Linemen work our breaker by pulling a rocker with a hook stick. This shaft takes the rocker's turn, 18° each way, through the wall to an arm inside.

Distances are from the wall's outer face.

- **Rocker:** 26 to 37 mm out, with its collar; 10.5 mm square hole; held by a 2 mm washer and an M10 dome nut.
- **Brass flange:** 14 mm bore, from 7 mm outside to 10 mm inside. An O-ring 11.3 x 1.5 seals the shaft in it.
- **Arm:** 5 mm thick, 14 mm hole, starting 10.25 mm inside. The hole is countersunk 3 mm deep on the flange side for the weld, which is dressed flush. A fixed stop on the wall acts on it.

The shaft is pushed out through the flange from inside, with the arm already on. End play is at most 0.5 mm.

Design for a tug of 500 N, 117 mm from the axis and 57 mm in front of the wall, against the stop. 10,000 operations outdoors, -40 to +40 °C. 2,000 a year.

The stop acts on the inner arm, so a full tug twists the whole shaft: 500 N x 117 mm = 58.5 N m. The square for the rocker is 10.3 mm, its corners rounded to pass the bore.

Shear there is 58,500 / (0.208 x 10.3³) = 257 MPa. The overhang adds 500 N x 31 mm / 182 mm³ = 85 MPa of bending. Stainless 304 yields at about 120 MPa in shear. I therefore take 17-4PH bar in condition H1150, which yields at about 725 MPa in tension and also stands the weather.

The shaft is turned, and the square is milled. The square stops 0.3 mm short of the rocker's front face, so the nut clamps the rocker and not the shaft's end.

A groove 11.6 mm across squeezes the O-ring from 1.5 to 1.2 mm. A circlip outside the flange and the welded arm inside hold the shaft endways. The arm has 0.25 mm of play. The circlip's groove is 1.1 mm wide for a 1 mm ring, so 0.25 mm between ring and flange would give 0.3 mm there and 0.55 mm in all, 0.05 mm over the limit. The ring therefore lies 0.1 mm from the flange, in a groove from 7.05 to 8.15 mm outside the wall. That gives the circlip 0.15 mm of play, and the shaft 0.4 mm.

The part in CadQuery (millimetres):

```python
"""Rocker shaft, from its M10 tip (z = 0), 48 mm outside the wall's outer face, inward along +z.
The y values run the same way, but from the middle of the box, 115 mm inside that face."""

import cadquery as cq

RUN = 0.05
CUT_PLAY = 0.2
FLOAT = 0.25
CLIP_FLOAT = 0.1  # from flange to circlip; the groove's width adds 0.05 to the play
BOX_W = 230
FRONT = -BOX_W / 2
FLANGE_T = 7
FLANGE_IN = 10
STUB_D = 14
STUB_SQUARE = 10.5
STUB_THREAD = 11
STUB_RELIEF = (7.7, 2.5)
LEVER_COLLAR = (24, 6)
STUB_IN, STUB_CLIP_Y, STUB_SEAL_Y = FRONT + FLANGE_IN + FLOAT, FRONT - FLANGE_T - CLIP_FLOAT, FRONT - 1
ROCKER_Y = -147
ROCKER_T = 5
CHARGE_ARM_T = 5
CIRCLIPS = {10: (9.6, 1, 1.8, 3.3), 12: (11.5, 1, 1.8, 3.3), 14: (13.4, 1, 2.1, 3.5), 20: (19, 1.2, 2.6, 4), 25: (23.9, 1.2, 3, 4.4)}  # groove, thickness, width, lug


def stepped(start, steps):
    """Half a shaft from start on, as (diameter, where it ends)."""
    points, at = [(0, 0)], start
    for d, to in steps:
        points += [p for p in ((d / 2, at - start), (d / 2, to - start)) if p != points[-1]]
        at = to
    return cq.Workplane("XZ").polyline([*points, (0, at - start)]).close()


def clip_groove(d, y, play=RUN):
    """The steps of a shaft up to and through the DIN 471 groove of a ring whose rear face lies at y."""
    groove, t = CIRCLIPS[d][:2]
    return [(d - play, y - t - 0.05), (groove, y + 0.05)]


def two_flats(flats, z, length, play=RUN):
    """What the mill takes off a shaft to leave two flats, from z on."""
    return (
        cq.Workplane("XY", origin=(0, 0, z))
        .rarray(1, flats - play + 10, 1, 2)
        .rect(40, 10)
        .extrude(length)
    )


def through_flange():
    """The steps of a shaft from its circlip over its O-ring groove to the flange's inner end."""
    return [*clip_groove(STUB_D, STUB_CLIP_Y), (STUB_D - RUN, STUB_SEAL_Y - 1), (11.6, STUB_SEAL_Y + 1), (STUB_D - RUN, STUB_IN)]


seat_y = ROCKER_Y
t = ROCKER_T

tip, square = seat_y - t - STUB_THREAD, seat_y - t + 0.3
shaft = (
    stepped(tip, [(10, square - STUB_RELIEF[1]), (STUB_RELIEF[0], square), *through_flange(), (STUB_D - RUN, STUB_IN + CHARGE_ARM_T)])
    .revolve(360, (0, 0, 0), (0, 1, 0))
    .faces("<Z")
    .edges()
    .chamfer(1)
)
flats = two_flats(STUB_SQUARE, square - tip, seat_y + LEVER_COLLAR[1] - square, CUT_PLAY)
for turn in (0, 90):
    shaft = shaft.cut(flats.rotate((0, 0, 0), (0, 0, 1), turn))

result = shaft
```
